One sliding part must turn a piston's stroke into the movement of four gripper fingers. Heights are from the piston's seat, in the closed position; the stroke is 2.2 mm upward.
- Piston: socket 7.04 mm wide, 1.6 mm deep; an M3 bolt enters this part by 6.1 mm from below.
- Guide: 7 mm bore from 3.8 to 9.8 mm, with a 7×1.5 O-ring that this part must enter from above.
- Fingers at 90°: T-slots at 45°, falling outward. The lips' inner face passes radius 5.7 mm at height 14.9 mm. Channel 6.3×1.22 mm, central track 3.3 mm wide and 0.08 mm deeper; throat 3.4 mm, lips 1.4 mm. Total play 0.04 mm.
- Room: a 23 mm cross with 7 mm arms and a 13 mm bore at its centre, from 10.1 to 17.1 mm.
- Thrust 188 N up, 166 N down; for a moment all on one finger, up to 11 mm off the axis.
- Greased; 2,000 a year.

Rod and hooks in one piece leave no joint to add play between the fingers. The cam is turned from 16MnCr5, milled to a cross with 5.9 mm arms, and each hook is cut on an indexer. After case-hardening, the rod is ground to 6.99 mm.

Each hook has two wings, 1.06 mm thick, that reach 1.25 mm behind the finger's lips and pull it in. A wheel cannot reach their undersides, so these stay as milled and serve as the datum. On the hook, only a raised rib on the back, 2.9 mm wide, is ground; it pushes the finger out and sets the play.

If one finger takes all the thrust, the rod sees at most 188 N × 11 mm = 2.1 N m, or 61 MPa on 7 mm. A 0.5 mm fillet joins it to the head. For assembly, the rod's end tapers to 6.4 mm to pass the O-ring, and wings and web narrow at 25° to find the slots.

The part in CadQuery (millimetres):

```python
"""Cam: z = 0 at the piston's seat. That is CAM_Z = 8.6 above the gripper's base, from which POCKET_Z, BORE_Z, HOOK_Z and CAM_TOP count."""

import cadquery as cq
from math import cos, radians, sin, tan

STROKE = 2  # of each finger, 4 across a pair
WEDGE = 45  # hooks to the axis
ROD_D = 7
ROD_PLAY = 0.01  # comes off the ground rod, which sets the gripping centre; its guide is lapped to it
HOOK_PLAY = 0.04  # comes off the ground hooks, square to their slope
OVERTRAVEL = 0.2  # covers what the play takes from a loaded jaw
LIFT = round((STROKE + OVERTRAVEL) / tan(radians(WEDGE)), 1)
EDGE = 0.2
DRILL_POINT = 140
FINGER_ANGLES = (0, 90, 180, 270)
POCKET_Z = 18.7
RING_Z = 1.5
BORE_Z = 12.4
HOOK_R, HOOK_Z = 5.7, 23.5  # a point on the inner face of the finger's lips
CHANNEL_H = 1.3
WING_W, WEB_W, WEB_H = 5.9, 3.1, 1.6
RIB_W, RIB_H = 2.9, 0.2  # the hook's ground back runs in the finger's central track; the gaps beside it hold grease
TAPER_AT, TAPER_L, TAPER_ANGLE = 5.2, 1.4, 25  # lead-in on the flanks of wings and web, from that point down the slope
RING_T = 1
CAP_Z = RING_Z + RING_T
CAP_T = 2.6
PISTON_Z = CAP_Z + CAP_T
CUP_Z = BORE_Z - LIFT - PISTON_Z
BOLT_D = 3
BOLT_PITCH = 0.5
SOCKET_Z = CUP_Z - 1.6
CAM_Z = PISTON_Z + SOCKET_Z
CAM_GAP, ROOT_R = 0.3, 0.5  # under the head when closed, and the rod's fillet
ROD_TIP_D, ROD_TIP_L = 6.4, 0.7  # lead-in for the rod seal
ROD_L = POCKET_Z + CAM_GAP - CAM_Z
CAM_TOP = 23.2  # closed
CAM_H = CAM_TOP - CAM_Z
CAM_D, CAM_BEVEL, CAM_FILLET = 22, 0.7, 2.5
CAM_TAPPED, CAM_DRILLED = 7, 8


def polar(radius, angle):
    return radius * cos(radians(angle)), radius * sin(radians(angle))


def hook_plane(radius, z, angle=0):
    """Square to a hook's travel: x runs across the hook, y up and outward."""
    out, down = sin(radians(WEDGE)), cos(radians(WEDGE))
    return cq.Plane(origin=(*polar(radius, angle), z), xDir=(*polar(1, angle + 90), 0), normal=(*polar(out, angle), -down))


def tapped_hole(d, pitch, tapped, drilled, point=DRILL_POINT, sink=None):
    """The room of a blind thread below z = 0: countersink, thread, tap drill and its point."""
    r, core, mouth = d / 2, (d - pitch) / 2, (sink or d + EDGE) / 2
    tip = drilled + core / tan(radians(point / 2))
    return (
        cq.Workplane("XZ")
        .polyline([(0, 0), (0, -tip), (core, -drilled), (core, -tapped), (r, -tapped), (r, r - mouth), (mouth, 0)])
        .close()
        .revolve(360, (0, 0), (0, 1))
    )


bolt_hole = tapped_hole(BOLT_D, BOLT_PITCH, CAM_TAPPED, CAM_DRILLED)
rod, rim, taper = (ROD_D - ROD_PLAY) / 2, CAM_D / 2, TAPER_L * tan(radians(TAPER_ANGLE))

# Rod and head
cam = (
    cq.Workplane("XZ")
    .moveTo(0, 0)
    .lineTo(ROD_TIP_D / 2, 0)
    .lineTo(rod, ROD_TIP_L)
    .lineTo(rod, ROD_L - ROOT_R)
    .tangentArcPoint((ROOT_R, ROOT_R))
    .lineTo(rim - CAM_BEVEL, ROD_L)
    .lineTo(rim, ROD_L + CAM_BEVEL)
    .lineTo(rim, CAM_H)
    .lineTo(0, CAM_H)
    .close()
    .revolve(360, (0, 0), (0, 1))
)

# The head is cut away to four arms
corners = (
    cq.Workplane("XY", origin=(0, 0, ROD_L))
    .rarray(CAM_D + WING_W, CAM_D + WING_W, 2, 2)
    .rect(CAM_D, CAM_D)
    .extrude(CAM_H)
    .edges("|Z")
    .fillet(CAM_FILLET)
)
cam = cam.cut(corners)

# Each arm gets a sloping back with a rib, which opens its finger, and two wings, which close it
for angle in FINGER_ANGLES:
    hook = hook_plane(HOOK_R, HOOK_Z - CAM_Z, angle)
    back = CHANNEL_H - HOOK_PLAY / 2
    above = (
        cq.Workplane(hook)
        .center(0, back + CAM_H / 2)
        .rect(CAM_D, CAM_H)
        .extrude(CAM_D, both=True)
    )
    beside_rib = (
        cq.Workplane(hook)
        .center(0, back)
        .rarray(RIB_W + WING_W, 1, 2, 1)
        .rect(WING_W, 2 * RIB_H)
        .extrude(CAM_D, both=True)
    )
    beside_web = (
        cq.Workplane(hook)
        .center(0, (HOOK_PLAY / 2 - WEB_H) / 2)
        .rarray(WEB_W + WING_W, 1, 2, 1)
        .rect(WING_W, WEB_H + HOOK_PLAY / 2)
        .extrude(CAM_D, both=True)
    )
    cam = cam.cut(above).cut(beside_rib).cut(beside_web)
    # Web and wings narrow toward the tip, to find the finger's slot
    for half, low, high in ((WEB_W / 2, -WEB_H, HOOK_PLAY / 2), (WING_W / 2, 0, CHANNEL_H)):
        for side in (1, -1):
            flank = (
                cq.Workplane(cq.Plane(origin=hook.origin, xDir=hook.zDir, normal=hook.yDir))
                .workplane(offset=low)
                .polyline([
                    (TAPER_AT, side * half),
                    (TAPER_AT + TAPER_L, side * (half - taper)),
                    (TAPER_AT + TAPER_L, side * half),
                ])
                .close()
                .extrude(high - low)
            )
            cam = cam.cut(flank)

cam = cam.cut(bolt_hole.rotate((0, 0, 0), (1, 0, 0), 180))

result = cam
```
